- Joins an electric gripper to the tool face of a robot arm that picks fruit outdoors.
- Arm side, datum at the face: ISO 9409-1-50-4-M6, with a 63 mm spigot 6 long, four M6 threads on a 50 circle at 45°, and a 6 mm dowel hole on that circle at 90°.
- Gripper side: a 72 mm round body with a 65.9 mm spigot that ends 12 from the datum; the body's shoulder lies at 20.3. Four radial M3 threads at 16, at 70°, 110°, 250° and 290°.
- The gripper's 4.5 mm lead comes out of its rear on the axis and must leave sideways, held against pulling and sealed.
- Load: up to 5 kg, with its centre 100 mm ahead of the datum.
- The gripper comes off without disturbing the arm's tool face.
- 40 needed yearly.

Both neighbours are round and centre on spigots, so the adapter is turned from 6061-T6, then drilled and milled, and anodised black. A 5.5 mm skirt fits over the arm's 63 mm spigot; a 66 mm bore takes the gripper's.

The 12 mm floor is set by what lies in it. The M6 heads sink from 5 to 11 mm, below the gripper's spigot. The lead turns sideways through a hole that widens to 8 mm for a rubber bush, with 2 mm of metal on either side.

The gripper is held from the side, so it comes off alone, once the plug is taken off its lead. Countersunk M3 heads are 1.9 mm deep and would leave 1.1 mm of the 3 mm wall of a 72 mm ring. Two tongues, 48 mm wide, stay at the full 77 mm diameter and give 5.5 mm there. Tilting towards a tongue puts 5 × 9.81 × 0.084 / 0.062 = 66 N on a pair of screws. Tilting sideways, between the tongues, is worse, as the pairs then stand only 66 × cos 70° = 22.6 mm apart: 5 × 9.81 × 0.084 / 0.0226 = 182 N on a pair, or 91 N on each screw, which an M3 carries easily.

The part in FreeCAD (millimetres):

```python
"""Gripper adapter."""

import FreeCAD as App
import Part
from FreeCAD import Vector
import math

SEAM = 0.5
FLANGE_PCD = 50
FLANGE_D = 63
FLANGE_PILOT = 6
ADAPTER_D, ADAPTER_L, ADAPTER_FLOOR, ADAPTER_BORE, RADIAL_Z, TONGUE_W = 77, 20, 12, 66, 16, 48
GRIPPER_D = 72
CLEAR = {2: 2.4, 2.5: 2.9, 3: 3.4, 4: 4.5, 5: 5.5, 6: 6.6, 8: 9}
LEAD = 0.4
TIGHT = 0.02
CORNERS = (45, 135, 225, 315)


def circle_of(pcd, angles, z=0):
    turns = [App.Rotation(Vector(0, 0, 1), a) for a in angles]
    return [App.Placement(turn.multVec(Vector(pcd / 2, 0, z)), turn) for turn in turns]


def radial(angle, z):
    turn = App.Rotation(Vector(0, 0, 1), angle) * App.Rotation(Vector(0, 1, 0), 90)
    return App.Placement(Vector(0, 0, z), turn)


def placed(shape, places):
    return [shape.transformed(place.toMatrix()) for place in places]


def rod(d, z0, z1):
    return Part.makeCylinder(d / 2, z1 - z0, Vector(0, 0, z0))


def turned(*outline):
    """Revolves an outline of (diameter, z) or (diameter, z, chamfer) about z."""
    corners, points = [Vector(p[0] / 2, 0, p[1]) for p in outline], []
    for k, here in enumerate(corners):
        cut = outline[k][2] if len(outline[k]) > 2 else 0
        beside = (corners[k - 1], corners[(k + 1) % len(corners)])
        points += [here + (other - here).normalize() * cut for other in beside] if cut else [here]
    face = Part.Face(Part.makePolygon(points + points[:1]))
    return face.revolve(Vector(0, 0, 0), Vector(0, 0, 1), 360)


RADIAL_SCREWS = [radial(a, RADIAL_Z) for a in (70, 110, 250, 290)]
RADIAL_SEAT, SUNK_HEAD = ADAPTER_D / 2 - 0.4, 6.72  # ISO 10642 M3
GRIP_LEAD, GRIP_LEAD_HOLE, BUSH_SEAT = radial(170, ADAPTER_FLOOR / 2), 5.5, (8, 8)  # where the gripper's lead comes out


def make_relief():
    """The space beside one tongue, with its corners rounded."""
    r, fillet = GRIPPER_D / 2, 3
    x, z = TONGUE_W / 2, ADAPTER_FLOOR
    cx = x + fillet
    cy = math.sqrt((r + fillet) ** 2 - cx ** 2)
    scale = r / (r + fillet)
    # middle of the fillet, between its two tangent points
    middle = (math.pi + math.atan2(-cy, -cx) % (2 * math.pi)) / 2
    mx, my = cx + fillet * math.cos(middle), cy + fillet * math.sin(middle)

    upper = Vector(x, cy, z)
    upper_end = Vector(cx * scale, cy * scale, z)
    lower_end = Vector(cx * scale, -cy * scale, z)
    lower = Vector(x, -cy, z)
    outside = Part.makePolygon([
        lower,
        Vector(x, -ADAPTER_D, z),
        Vector(ADAPTER_D, -ADAPTER_D, z),
        Vector(ADAPTER_D, ADAPTER_D, z),
        Vector(x, ADAPTER_D, z),
        upper,
    ])
    inside = [
        Part.Arc(upper, Vector(mx, my, z), upper_end).toShape(),
        Part.Arc(upper_end, Vector(r, 0, z), lower_end).toShape(),
        Part.Arc(lower_end, Vector(mx, -my, z), lower).toShape(),
    ]
    return Part.Face(Part.Wire(outside.Edges + inside)).extrude(Vector(0, 0, ADAPTER_L))


def make_adapter():
    skirt = SEAM - FLANGE_PILOT
    # centres on the ISO 9409-1 spigot
    adapter = turned((20, 0, LEAD), (FLANGE_D, 0), (FLANGE_D, skirt, LEAD), (ADAPTER_D, skirt, 0.8),
                     (ADAPTER_D, ADAPTER_L, 0.3), (ADAPTER_BORE, ADAPTER_L, LEAD), (ADAPTER_BORE, ADAPTER_FLOOR), (20, ADAPTER_FLOOR))

    relief = make_relief()  # leaves two tongues
    adapter = adapter.cut([relief, relief.rotated(Vector(0, 0, 0), Vector(0, 0, 1), 180)])

    screws = circle_of(FLANGE_PCD, CORNERS)
    cuts = placed(rod(CLEAR[6], 0, ADAPTER_FLOOR), screws)
    cuts += placed(rod(11, 5, ADAPTER_FLOOR), screws)
    cuts += placed(rod(6 - TIGHT, 0, ADAPTER_FLOOR), circle_of(FLANGE_PCD, [90]))

    cuts += placed(rod(CLEAR[3], ADAPTER_BORE / 2 - 1, ADAPTER_D), RADIAL_SCREWS)
    head = Part.makeCone(SUNK_HEAD / 2 - 2, SUNK_HEAD / 2 + 2, 4, Vector(0, 0, RADIAL_SEAT - 2))
    cuts += placed(head, RADIAL_SCREWS)

    cuts += placed(rod(GRIP_LEAD_HOLE, 0, ADAPTER_D), [GRIP_LEAD])
    d, floor = BUSH_SEAT[0], ADAPTER_D / 2 - BUSH_SEAT[1]
    seat = turned((0, floor - 0.3 * d), (d, floor), (d, ADAPTER_D), (0, ADAPTER_D))
    cuts += placed(seat, [GRIP_LEAD])

    for tool in cuts:
        adapter = adapter.cut(tool)
    return adapter.removeSplitter()


result = make_adapter()
Part.show(result)
```
